A robot arm's turning base ends its travel when a steel slider runs into a buffer at either end of a rail. Design the buffer. Measure from the corner where the rail's end wall, back wall and ledge meet.

- The end wall and the slider's flat face are 42 mm apart at first touch.
- The ledge under the buffer is 14 mm deep from the back wall. The pocket's corners have a 4.5 mm radius.
- The slider's face is about 29 mm deep and 26 mm high, with a 4.5 mm hollow radius along its lower edge.
- Below the ledge, the slider's foot reaches 18 mm past that face. It meets the rounded end of its groove about 21 mm after first touch.
- Before the blow, stay below 32 mm above the ledge, where a dog passes, and within 45 mm of the back wall.
- During the blow the space above and in front is free.
- Worst blow: about 850 J, from the loaded arm at full speed. Keep the force on the slider low.
- Indoor dust, grease and wash water.
- 600 a year.

The blow sets the volume, and the rail sets the length at 42 mm. Urethane of 70 Shore D takes about 20 J/cm³ and 80 MPa when squeezed to half its length. A steel spring for 850 J wouldn't fit in this pocket.

I make the block 30 mm high, 2 mm under the passing dog, and 32 mm deep. That is 39.6 cm³, or about 790 J at half length, with 960 mm² × 80 MPa = 77 kN. The slider's face covers only about four fifths of that section, so the block has taken about 630 J at half length, and the full 850 J squeeze it further; how far is to be tested. A foot that reaches 18 mm past the slider's face leaves no room for that: it meets the end of its groove at half length, and the last 220 J land steel on steel. At 62 kN or more they need up to 3.6 mm, which makes 21 + 3.6 = 24.6 mm in all. So I ask the slider's designer to make the foot 5 mm shorter at each end, 13 mm past the face. It then meets the groove's end only after about 26 mm. The buffers mustn't be used with the longer foot. Urethane keeps its volume, so it has to bulge, and the open top and front let it.

The four edges along the depth have a 5 mm radius, to clear the pocket's 4.5 mm corners and the hollow of the slider's face. With no other features, the block is milled from plate, and one shape serves both ends. It is glued to the rail's end wall, because 18 of its 32 mm stand out past the ledge and it would tip off.

CAD program (CadQuery, mm):

```python
"""J1 buffer. X runs along the rail, Y up and Z toward the back wall.
The origin is the middle of the block's back face: 21 from the end wall and 15 above the ledge."""

import cadquery as cq

LEAD = 0.5
RAIL_TOP = 187
RAIL_CORNER = 4.5
BUFFER_FLOOR = 157
J1_BUFFER = (42, RAIL_TOP - BUFFER_FLOOR, 32)

buffer = (
    cq.Workplane("XY")
    .box(*J1_BUFFER, centered=(True, True, False))
    .translate((0, 0, -J1_BUFFER[2]))
    .edges("|Z")
    .fillet(RAIL_CORNER + LEAD)
)

result = buffer
```
